- Puts red into the muzzles of a grey toy gun; there is no painting. It is laid into one half of the gun before the other closes.
- Datum: the barrels' muzzle plane, distances rearward.
- Three barrels in a column, 6.8 mm apart, with 3.6 mm bores.
- A scope tube 12.5 mm above the top barrel has a 5 mm bore through its front wall, from 15.2 to 16.4 mm, with a wider room behind it, and a 3.8 mm eyepiece hole in its rear wall, whose inner face is at 32.4 mm. Red must show there too.
- Behind the barrels is a chamber from 14.7 to 23.7 mm. The passage from it up to the scope is 3.6 mm wide and runs from 19.7 to 27.3 mm.
- No load but shaking and drops. It must not rattle out or turn.
- 100,000 a year.

Five openings need red behind them. Loose plugs would be fiddly for a child and easy to lose, so one comb serves all: an upright bar in the chamber with four rods pointing forward.

The barrel rods are 3.4 mm across, 0.1 mm clear of their bores all round, and end 2.2 mm inside the muzzles, so the barrels still look hollow. The scope rod is 4.3 mm. It also runs rearward, 3.8 mm thick, to 0.3 mm short of the eyepiece wall.

The bar is 2.9 mm deep and 2.2 mm thick, which passes the 3.6 mm passage. The three rods in the barrels' bores keep the comb from turning (the scope rod ends 1 mm behind its own bore), and the closed gun traps it, so it needs no fixing. Red ABS is moulded with the parting along the rods, since all their axes lie in one plane.

CAD program (CadQuery, mm):

```python
"""Gun core. A comb whose four rods show in the muzzles; the upper one shows in the eyepiece too. The barrels' muzzle plane lies at y = -69.5, and +y runs rearward."""

import cadquery as cq

WALL = 1.2
DRAFT = 1.0
PLAY = 0.3
BARREL_Z, BARREL_PITCH, BARRELS = -33.5, 6.8, 3
BARREL = [(-69.5, 0), (-69.4, 2.8), (-68.5, 3.65), (-66, 3.65), (-65.5, 2.9), (-53, 2.9), (-52.9, 0)]
BARREL_BORE_D = 3.6
SCOPE_Z, SCOPE_BORE_D, EYEPIECE_D = -21, 5, 3.8
SCOPE = [(-54.3, 0), (-54.2, 3.9), (-53, 5), (-50.5, 5), (-50, 5.8), (-42.5, 5.8), (-40, 4), (-36, 3.6), (-35.9, 0)]


def turned(profile, at):
    """A profile of (radius, height), turned about the forward axis (-y) through at."""
    plane = cq.Plane(origin=(at[0], 0, at[1]), xDir=(1, 0, 0), normal=(0, 0, -1))
    return cq.Workplane(plane).polyline(profile).close().revolve(360, (0, 0), (0, 1))


BARREL_AXES = [(0, BARREL_Z - k * BARREL_PITCH) for k in range(BARRELS)]
GUN_BORES = [*((at, BARREL[0][0], BARREL_BORE_D) for at in BARREL_AXES), ((0, SCOPE_Z), SCOPE[0][0], SCOPE_BORE_D)]  # axis, muzzle, bore

low, high = BARREL_AXES[-1][1] - 2, SCOPE_Z + 2.5
core = (
    cq.Workplane("YZ")
    .polyline([(-49.4, low), (-46.5, low), (-46.5, high), (-49.4, high)])
    .close()
    .extrude(1.1, both=True, taper=DRAFT)
)

for at, front, d in GUN_BORES:
    r = min(d, 4.5) / 2 - 0.1
    core = core.union(turned([(0, -front - 2.2), (r, -front - 2.4), (r, 48.5), (0, 48.3)], at))

rear, r = -SCOPE[-1][0] + WALL + PLAY, EYEPIECE_D / 2
core = core.union(turned([(0, 49), (r, 49), (r, rear + 0.2), (0, rear)], (0, SCOPE_Z)))

result = core
```
